- Two of these hinge the tipping cradle of a bale wrapper to its lifting arms, one on each side. Yearly need: 600.
- Each passes through two steel bushes in line, one in the arm and one in the cradle. Both have a 36 mm bore and are 66 mm long, with 1 mm between them.
- Datum: the outer face of the arm's bush. The inner bush ends 133 mm from it. A washer 37 x 66 x 5 mm lies against that end.
- The pin must come out by hand tools for service, from the outside.
- Motion: 46° and back, once per bale.
- Load: up to 8 kN across each pin, when a full bale is lifted.
- Wet, dirty, no regular greasing.

Strength is no issue here: 8 kN over a 35.6 mm section is 8 MPa in shear. The job is to turn in dirt and still come out. So the pin is turned from C45 and zinc plated, with 0.4 mm of play in the 36 mm bores.

A head 41 mm across and 12 mm thick stops it against the outer bush. It overlaps the bore by 2.5 mm all round and can be turned from 42 mm bar.

The shank is 156 mm long. A 6.5 mm cross hole stands 142 mm from the head, for a 6.3 mm split pin. Bushes, gap and washer take 138 mm, so the split pin's near side leaves just under 1 mm of end play. Beyond the hole's centre 14 mm of steel remains. A 2 mm chamfer at the tip leads the pin through the second bush when the two aren't quite in line.

The part in CadQuery (millimetres):

```python
"""Pivot pin. The head's outer face is at z = 0 and +z points inward along the pin.

The brief's datum, the outer face of the arm's bush, is at z = 12.
"""

import cadquery as cq

PIVOT_D = 36
BUSH_L = 66

grip = 2 * BUSH_L + 1 + 5

pin = (
    cq.Workplane("XY")
    .circle(41 / 2)
    .extrude(12)
    .faces(">Z")
    .workplane()
    .circle((PIVOT_D - 0.4) / 2)
    .extrude(grip + 18)
    .faces("<Z or >Z")
    .edges()
    .chamfer(2)
)

cross_hole = (
    cq.Workplane("XZ", origin=(0, 0, 12 + grip + 4))
    .circle(6.5 / 2)
    .extrude(18, both=True)
)

result = pin.cut(cross_hole)
```
